This part closes the wet side of a processor cold plate and leads coolant in and out; 40,000 are needed a year. Heights are from the copper plate's flat land and positions from its centre. On the land stands a plinth 44.7 × 65.9 mm, corner radius 10 and 0.3 high, with a block of fins 44 × 44 whose tips reach 2.9. At y = ±29 the part must take elbows with a 6.5 stem, a 1.5 cord O-ring and a flange 11 across and 1.5 thick, which swivel and must stay nearly central in their rings. A frame surrounds it: an opening 54.4 × 75.6, a roof underside at 5.3, and 15.4 holes round the ports, whose tops must end flush with the roof at 8.3. It carries glycol coolant at 5 bar, 15 bar at proof, and no coolant may bypass the fins.

Bypass and pressure together call for a lid joined to every fin tip, so this is copper, furnace brazed to the copper plate. The room inside is 44.8 × 66, which the plinth centres with 0.05 a side, and a 4 mm rim gives the braze its land.

The lid is 2 thick. Beyond the fins it spans 11 mm galleries, where 15 bar gives 1.5 × 11²/(2 × 2²) = 23 MPa, before the ports' stress concentration; annealed copper yields near 60.

Two bosses, 14.4 across at the top, rise from the lid. Forging forms them with 3° of draft and leaves little to mill. Each port has an 11.4 well for the flange and an 8.9 gland, 2 deep, which squeezes the cord by 20%. Below that a 6.6 bore is reamed to guide the stem, so that a pull on the hose cannot unload one side of the ring.

The model, in OpenSCAD:

```openscad
/* Manifold. A gallery lies at each end of the fins, under a port that rises flush with the frame's roof; coolant may run either way.
The copper plate's land is at z = 6.5. */

$fn = 96;
eps = 0.01;

Z_FACE = 4;
Z_ROOF = 14.8;
BASE_T = 2.5;
PLINTH_H = 0.3;
FIN_T = 0.2;
FIN_PITCH = 0.6;
FIN_H = 2.6;
FIN_COUNT = 74;
FIN_SPAN = (FIN_COUNT - 1) * FIN_PITCH + FIN_T;
Z_LAND = Z_FACE + BASE_T;
Z_ROOT = Z_LAND + PLINTH_H;
Z_CEILING = Z_ROOT + FIN_H;
LID_T = 2;
LID_FILLET = 1.5;
ROOM_W = FIN_SPAN + 2 * (FIN_PITCH - FIN_T);
ROOM_L = 66;
ROOM_R = 10;
RIM = 4;
PORTS = [[0, 29], [0, -29]];
Z_FLANGE = 13.3;
BOSS_D = 14.4;
WELL_D = 11.4;
GLAND_D = 8.9;
GLAND_H = 2;
GUIDE_D = 6.6;  // reamed: it keeps the elbow's stem in the middle of its O-ring when the hose pulls
DRAFT_IN = 3;

// Hulls its child over the corner centres of the wet room.
module round_corners() {
    hull()
        for (x = [-1, 1], y = [-1, 1])
            translate([x * (ROOM_W / 2 - ROOM_R), y * (ROOM_L / 2 - ROOM_R), 0])
                children();
}

// Half section of a lid corner: drafted wall, rounded into the top.
module lid_profile() {
    r = ROOM_R + RIM;
    z_top = Z_CEILING + LID_T;
    z_arc = z_top - LID_FILLET;
    r_arc = r - (z_arc - Z_LAND) * tan(DRAFT_IN) - LID_FILLET / cos(DRAFT_IN);
    steps = 24;

    polygon(concat(
        [[0, Z_LAND], [r, Z_LAND]],
        [for (i = [0 : steps])
            let (a = DRAFT_IN + (90 - DRAFT_IN) * i / steps)
            [r_arc + LID_FILLET * cos(a), z_arc + LID_FILLET * sin(a)]],
        [[0, z_top]]
    ));
}

module manifold_body() {
    round_corners()
        rotate_extrude()
            lid_profile();

    // bosses
    for (p = PORTS)
        translate([p[0], p[1], Z_CEILING])
            cylinder(
                h = Z_ROOF - Z_CEILING,
                r1 = BOSS_D / 2 + (Z_ROOF - Z_CEILING) * tan(DRAFT_IN),
                r2 = BOSS_D / 2
            );
}

module room() {
    translate([0, 0, Z_LAND - eps])
        round_corners()
            cylinder(h = Z_CEILING - Z_LAND + eps, r = ROOM_R);
}

module bore(d, z) {
    translate([0, 0, z])
        cylinder(h = Z_ROOF - z + eps, d = d);
}

module port() {
    bore(WELL_D, Z_FLANGE);
    bore(GLAND_D, Z_FLANGE - GLAND_H);
    bore(GUIDE_D, Z_CEILING - eps);
}

difference() {
    manifold_body();
    room();
    for (p = PORTS)
        translate(p)
            port();
}
```
